Builders stack towers beside the battery of a toy chassis, and need a thin block to bring the stack to its height.

Requirements:
- It covers 6 x 2 cells of an 8 mm grid and raises the stack by exactly 3.2 mm.
- Below it are 12 studs, 4.8 mm in diameter and 1.8 mm high, at 8 mm pitch. It must grip them and also hold when shifted by whole cells.
- The block above expects the same 12 studs.
- Neighbours fill the next cells, so sides must stay inside 48 x 16 mm.
- Hands press it on and pull it off again and again, indoors.
- It should look closed from above and from the sides.
- Production is 120,000 a year.

A thin shell does the job: 47.8 x 15.8 mm outside, so 0.1 mm stays free to each cell border, and 3.2 mm high. The roof is 1.2 mm thick and leaves 2 mm below for studs of 1.8 mm.

The grip comes from walls and tubes together. The inside measures 44.77 x 12.77 mm, 0.03 mm less than the outer rows of studs. Five tubes of 6.57 mm stand between groups of four studs and press on them from the inside. Because tubes and studs share the pitch, the plate also holds when shifted by a cell. Each tube's bore takes a stud as well.

ABS is stiff and keeps its size well enough for so small an interference. The part is injection moulded, parted at its underside and gated in the rim. The room is only 2 mm deep, so its gripping faces have no draft and hold over their full height.

The model, in OpenSCAD:

```openscad
// Plate.

$fn = 96;
eps = 0.01;

U = 8;
GAP = 0.1;  // each block stands this far inside its cell
DRAFT = 0.55;
SLOPE = tan(DRAFT);
GRIP = 0.03;  // interference of the stud seats: the system's own, which a hand can push together; it wants moulds held to 0.01
STUD = 4.8;
STUD_HIGH = 1.8;
PLATE = 3.2;
BRICK_ROOF = 1.2;

long = 6;
wide = 2;
high = PLATE;
studs = true;

// Children on a centred grid, one unit apart.
module grid(columns, rows) {
    for (i = [0 : columns - 1], j = [0 : rows - 1])
        translate([(i - (columns - 1) / 2) * U, (j - (rows - 1) / 2) * U, 0])
            children();
}

// The rectangle drawn up from z = 0, leaning in by the draft.
module drafted(length, width, deep) {
    lean = 2 * deep * SLOPE;
    linear_extrude(height = deep, scale = [1 - lean / length, 1 - lean / width])
        square([length, width], center = true);
}

module stud() {
    rotate_extrude()
        polygon([
            [0, -eps],
            [STUD / 2, -eps],
            [STUD / 2, STUD_HIGH - 0.2],
            [STUD / 2 - 0.2, STUD_HIGH],
            [0, STUD_HIGH]
        ]);
}

// The tube between four studs; its bore takes a stud too.
module stud_tube(deep) {
    outside = U / sqrt(2) - STUD / 2 + GRIP;
    inside = (STUD - GRIP) / 2;
    difference() {
        cylinder(r = outside, h = deep + eps);
        translate([0, 0, -eps])
            cylinder(r = inside, h = deep + 3 * eps);
    }
}

module stud_room(long, wide, deep) {
    translate([0, 0, -eps])
        linear_extrude(height = deep + eps)
            square([(long - 1) * U + STUD - GRIP, (wide - 1) * U + STUD - GRIP], center = true);
}

union() {
    difference() {
        drafted(long * U - 2 * GAP, wide * U - 2 * GAP, high);
        stud_room(long, wide, high - BRICK_ROOF);
    }
    grid(long - 1, wide - 1)
        stud_tube(high - BRICK_ROOF);
    if (studs)
        translate([0, 0, high])
            grid(long, wide)
                stud();
}
```
